A vineyard robot raises its antennas on a sliding member that runs beside a fixed column; this is the column. Heights are from its foot, which stands on the floor panel. The frame holds its front face by M8 screws at 19.05, 57.15 and 349.25 mm. Two guide plates grip the front and rear faces, 76.2 mm apart, up to the top at 1,302 mm; each has six M8 screws at 34 mm pitch, the first 17 mm below the top. The slider passes 0.5 mm from one side and is 38.1 mm thick. Stopping hard with the antennas up bends the column fore and aft with about 80 N m at the highest frame screw. Cables are clipped to the other side. The shop builds two a year and can't mill bars of this length on end.

All fixings lie on long straight lines, so a T-slot profile gives every one of them without a hole. I choose 38.1 x 76.2 mm in aluminium 6063-T6, with its deep side fore and aft: that fits the 76.2 mm between the guide plates and is the stiff direction for braking.

At 80 N m, even a quarter of a solid bar's modulus, 9,200 mm³, leaves 9 MPa. Stiffness matters more than strength here, because sway at the top disturbs the antennas.

The bar is sawn to 1,302 mm and has no cross holes or end threads. Nuts in the front and rear slots take the frame's and the guides' screws, and the side slots take the cable clips. The guides can be slid along the slots to their height. Sideways, the play of the screws in the plates' 9 mm holes, 0.5 mm each way, lets them line up with the moving member before they are tightened. The saw leaves the outer edges of both ends sharp and burred, so they get a 0.3 mm chamfer with the bar lying down.

The part in build123d (millimetres):

```python
"""Mast column."""

from collections import namedtuple
from build123d import *

Series = namedtuple("Series", "cell slot lip room shoulder depth core thread access end_screw clip")
HEAVY = Series(cell=38.1, slot=8.2, lip=4, room=20, shoulder=6.2, depth=12.3, core=6.8, thread=8, access=7, end_screw=25, clip=(17, 1.6))  # 15 series
LIGHT = Series(cell=25.4, slot=6.5, lip=2.2, room=14.2, shoulder=3.4, depth=8.2, core=5, thread=6, access=5, end_screw=20, clip=(12.4, 1))  # 10 series
U, J = HEAVY.cell, LIGHT.cell
PROFILE_R = 3
LINE_W, LINE_DEPTH = 2.4, 0.25  # the fine lines beside each slot of the 15 series
CORNER_VOID, CORNER_VOID_AT, SKIN = 5, 14.4, 3.1  # hollows of the 15 series
CLEAR = {3: 3.4, 4: 4.5, 5: 5.5, 6: 6.6, 8: 9, 10: 11}
EDGE_BREAK = 0.3  # chamfer round the outer edges of both ends
CHASSIS_L, CHASSIS_W, RAIL_Z = 1244.6, 838.2, 288
INNER_Y = CHASSIS_W / 2 - U
BAY_L, BAY_POST = 501, 254
BAY_X = (U / 2, BAY_L - U / 2)
AXLE_SHOULDER = -113
ARM_T = 10
WHEEL_OFFSET = ARM_T - AXLE_SHOULDER
HANGER_T = 20
NOSE_X = -203.2
NOSE_W = 6 * U
BEAM_OFFSET = (NOSE_W - U) / 2
BEAM_HOLE = 135  # from the front end of a nose beam
STEER_Y = -WHEEL_OFFSET - HANGER_T
SPINE_Y = STEER_Y + BEAM_OFFSET
RACK_X, RACK_W, RACK_POST = (602, CHASSIS_L), 997, 377
RACK_BLOCK_L, RACK_BLOCK_HOLES, RACK_LEG_AT = 101.6, (46, 86), 1.5 * U
MAST_TOP = 1592
MAST_GAP = 0.5
MAST_Y = (U + MAST_GAP) / 2
MAST_PLATE_TOP = MAST_TOP - 2
BUFFER_H = 20
ANTENNA_X = 660
MOUNT_IN = 140
MOUNT_SOCKET = 60
BAR_L = 2 * (ANTENNA_X - MOUNT_IN + MOUNT_SOCKET)
Profile = namedtuple("Profile", "series cells length holes tapped")
BOTH = ("start", "end")
CROSS_L, MAST_L = 2 * INNER_Y, MAST_TOP - RAIL_Z - BUFFER_H


def through(places, way, d, cells=(0,)):
    return [(z, way, cell, d) for z in places for cell in cells]


BAY_RAIL_HOLES = [h for way in "xy" for h in through((U / 2, CHASSIS_W - U / 2), way, HEAVY.access)]
PROFILES = {
    "Side rail": Profile(HEAVY, 2, CHASSIS_L, through((*BAY_X, CHASSIS_L - U / 2), "x", HEAVY.access, (0, 1)) + through(BAY_X, "y", HEAVY.access), ()),
    "Cross member": Profile(HEAVY, 2, CROSS_L, [], BOTH),
    "Nose cross member": Profile(HEAVY, 2, CROSS_L, through((INNER_Y + SPINE_Y,), "x", CLEAR[8], (0, 1)), BOTH),
    "Mast cross member": Profile(HEAVY, 2, CROSS_L, through((INNER_Y + SPINE_Y, INNER_Y + MAST_Y), "x", CLEAR[8], (0, 1)), BOTH),
    "Spine": Profile(HEAVY, 2, BAY_L - 2 * U, [], BOTH),
    "Bay post": Profile(HEAVY, 1, BAY_POST, [], BOTH),
    "Bay side rail": Profile(HEAVY, 1, BAY_L - 2 * U, [], BOTH),
    "Bay front rail": Profile(HEAVY, 1, CHASSIS_W, BAY_RAIL_HOLES, ()),
    "Bay rear rail": Profile(HEAVY, 1, CHASSIS_W, BAY_RAIL_HOLES + through((CHASSIS_W / 2 + MAST_Y,), "x", CLEAR[8]), ()),
    "Nose beam": Profile(HEAVY, 3, U - NOSE_X, through((BEAM_HOLE,), "x", HEAVY.access, (2,)), ("start",)),
    "Rack block": Profile(HEAVY, 1, RACK_BLOCK_L, through(RACK_BLOCK_HOLES, "x", CLEAR[6]) + through((RACK_LEG_AT,), "y", HEAVY.access), ("start",)),
    "Rack leg": Profile(HEAVY, 1, 4 * U, through((U / 2, 1.5 * U), "x", CLEAR[8]), ("end",)),
    "Rack cross rail": Profile(LIGHT, 1, RACK_W, through((J / 2, RACK_W / 2, RACK_W - J / 2), "x", LIGHT.access) + through((J / 2, RACK_W - J / 2), "y", LIGHT.access), ()),
    "Rack side rail": Profile(LIGHT, 1, RACK_X[1] - RACK_X[0] - 2 * J, [], BOTH),
    "Rack post": Profile(LIGHT, 1, RACK_POST, [], BOTH),
    "Mast column": Profile(HEAVY, 2, MAST_PLATE_TOP - RAIL_Z, [], ()),
    "Mast slider": Profile(HEAVY, 2, MAST_L, [], BOTH),
    "Crossbar": Profile(HEAVY, 1, BAR_L, through(((BAR_L - U) / 2, (BAR_L + U) / 2), "y", HEAVY.access), ()),
}
Z = Vector(0, 0, 1)
CUT, LOW = Mode.SUBTRACT, (Align.CENTER, Align.CENTER, Align.MIN)


def rod_along(d, start, way, length, mode=Mode.ADD):
    with Locations(Plane(start, z_dir=way)):
        Cylinder(d / 2, length, align=LOW, mode=mode)


def cores(spec):
    return [(0, spec.series.cell * (k - (spec.cells - 1) / 2)) for k in range(spec.cells)]


def profile_section(spec):
    s, half = spec.series, spec.series.cell / 2
    floor = s.room / 2 - (s.depth - s.shoulder)
    side = [(1, s.slot / 2), (-s.lip, s.slot / 2), (-s.lip, s.room / 2), (-s.shoulder, s.room / 2), (-s.depth, floor)]
    middles = [y for _, y in cores(spec)]
    faces = [Location((way * half, y), 90 - 90 * way) for y in middles for way in (-1, 1)]
    faces += [Location((0, way * half * spec.cells), 90 * way) for way in (-1, 1)]
    line = 0.3 * s.cell
    with BuildSketch() as section:
        RectangleRounded(s.cell, s.cell * spec.cells, PROFILE_R)
        with Locations(*faces):
            Polygon(*side, *[(u, -v) for u, v in side[::-1]], align=None, mode=CUT)
            for v in (-line, line) if s is HEAVY else ():
                Polygon((-LINE_DEPTH, v), (LINE_DEPTH, v - LINE_W), (LINE_DEPTH, v + LINE_W), align=None, mode=CUT)
        with Locations(*cores(spec)):
            Circle(s.core / 2, mode=CUT)
        if s is HEAVY:
            with GridLocations(2 * CORNER_VOID_AT, 2 * (middles[-1] + CORNER_VOID_AT), 2, 2):
                RectangleRounded(CORNER_VOID, CORNER_VOID, 1, mode=CUT)
            quarter = [(half - SKIN, s.shoulder), (s.room / 2, s.shoulder), (floor, s.depth)]
            upper = quarter + [(-u, v) for u, v in quarter[::-1]]
            for y in middles[:-1]:
                with Locations((0, y + half)):
                    Polygon(*upper, *[(u, -v) for u, v in upper[::-1]], align=None, mode=CUT)
    return section.sketch


def cross_holes(spec):
    """Mouth, direction, diameter and depth of each hole across a profile."""
    w, h = spec.series.cell, spec.series.cell * spec.cells
    return [((w / 2, cores(spec)[cell][1], z), (-1, 0, 0), d, w) if way == "x" else ((0, h / 2, z), (0, -1, 0), d, h) for z, way, cell, d in spec.holes]


def end_threads(spec):
    """Mouth, direction and depth of each tapped core."""
    ends = {"start": (0, 1), "end": (spec.length, -1)}
    return [((x, y, ends[end][0]), (0, 0, ends[end][1]), spec.series.end_screw) for end in spec.tapped for x, y in cores(spec)]


name = "Mast column"

spec = PROFILES[name]
section = profile_section(spec)
with BuildPart() as part:
    # a plain bar, 1 larger all round, brings the chamfers; the section then trims it to size
    with BuildSketch():
        RectangleRounded(U + 2, spec.cells * U + 2, PROFILE_R + 1)
    extrude(amount=spec.length)
    for end in (0, -1):
        chamfer(part.edges().group_by(Axis.Z)[end], EDGE_BREAK + 1)
    extrude(section, spec.length, dir=Z, mode=Mode.INTERSECT)
    for mouth, way, d, depth in cross_holes(spec):
        rod_along(d, mouth, way, depth, CUT)
    for mouth, way, depth in end_threads(spec):
        rod_along(spec.series.thread, mouth, way, depth, CUT)

result = part.part
```
